- Carries a servo motor on a housing cap and moves it to tension a belt.
- Datum: motor axis and cap face; y up.
- Motor: flange face at 8 mm; 50 mm pilot, 3 mm long; 5.5 mm holes on a 70 mm circle from 45°. Its pulley hub, 24 mm, ends 4 mm behind the cap face.
- Cap: M4 threads at x = ±37, y = 16 and 0; 4 mm dowels at x = ±37, y = −11, standing out 5 mm.
- Travel: 1.5 mm up and down from the middle.
- The belt pulls upward with 190 N. Tension is set from below, then locked.
- Room: a vacuum fitting begins at y = 34.8; nothing may pass a 75 mm radius about a point at y = 32.8.
- Dry air. 150 a year.

The motor must move straight and then stay put. A flat 6061-T6 plate, 8 mm thick, does this; it is milled, with the pilot and slots on one piece.

The plate is 88 × 60 mm. Square corners would lie 76.7 mm from the housing's centre, beyond the 75 mm limit, so they are cut off by 12 mm.

A 50 mm recess, 3.5 mm deep, centres the motor and leaves 4.5 mm of floor. The 30 mm hole clears the pulley hub by 3 mm. Four M5 threads take the motor.

Four 4.5 mm slots let the plate slide under its clamping screws. Two 4.1 mm slots run on the dowels and keep it straight. From the lower edge, an M4 thread leads into each dowel slot. A jack screw there bears on the dowel and draws the plate down; each takes half the pull, 95 N.

The part in CadQuery (millimetres):

```python
"""Slide plate."""

import math
import cadquery as cq

LEAD_IN = 0.5
CLEARANCE = {3: 3.4, 4: 4.5, 5: 5.5, 10: 11}
TENSION_TRAVEL = 3
SLIDE_W, SLIDE_H, SLIDE_T, SLIDE_CORNER = 88, 60, 8, 12
SLIDE_SCREW_X, SLIDE_SCREW_YS, SLIDE_PILOT_DEPTH, SLIDE_HOLE_D, GUIDE_Y, GUIDE_W = 74, (16, 0), 3.5, 30, -11, 4.1
JACK_SPOT_D = 5
JACK_SPOT_DEPTH = 8
MOTOR_PILOT_D = 50
MOTOR_PCD = 70


def polar(radius, angle):
    return radius * math.cos(math.radians(angle)), radius * math.sin(math.radians(angle))


def bolt_circle(pcd, count, start=0):
    return [polar(pcd / 2, start + 360 * k / count) for k in range(count)]


MOTOR_HOLES = bolt_circle(MOTOR_PCD, 4, 45)
SLIDE_SLOTS, SLIDE_GUIDES = ([(side * SLIDE_SCREW_X / 2, y) for y in ys for side in (1, -1)] for ys in (SLIDE_SCREW_YS, [GUIDE_Y]))

slide = (
    cq.Workplane("XY")
    .box(SLIDE_W, SLIDE_H, SLIDE_T, centered=(True, True, False))
    .edges("|Z")
    .chamfer(SLIDE_CORNER)
    # H7 pilot of the motor's flange
    .copyWorkplane(cq.Workplane("XY", origin=(0, 0, SLIDE_T)))
    .pushPoints([(0, 0)])
    .cboreHole(SLIDE_HOLE_D, MOTOR_PILOT_D, SLIDE_PILOT_DEPTH)
    .faces(">Z")
    .edges("%CIRCLE")
    .chamfer(LEAD_IN)
    .pushPoints(SLIDE_SLOTS)
    .slot2D(TENSION_TRAVEL + CLEARANCE[4], CLEARANCE[4], 90)
    .cutThruAll()
    .pushPoints(SLIDE_GUIDES)
    .slot2D(TENSION_TRAVEL + GUIDE_W, GUIDE_W, 90)
    .cutThruAll()
    .pushPoints(MOTOR_HOLES)
    .hole(5)
    # threads of the jack screws
    .copyWorkplane(cq.Workplane("XZ", origin=(0, -SLIDE_H / 2, SLIDE_T / 2)))
    .pushPoints([(x, 0) for x, _ in SLIDE_GUIDES])
    .cboreHole(4, JACK_SPOT_D, JACK_SPOT_DEPTH, SLIDE_H / 2 + GUIDE_Y)
)

result = slide
```
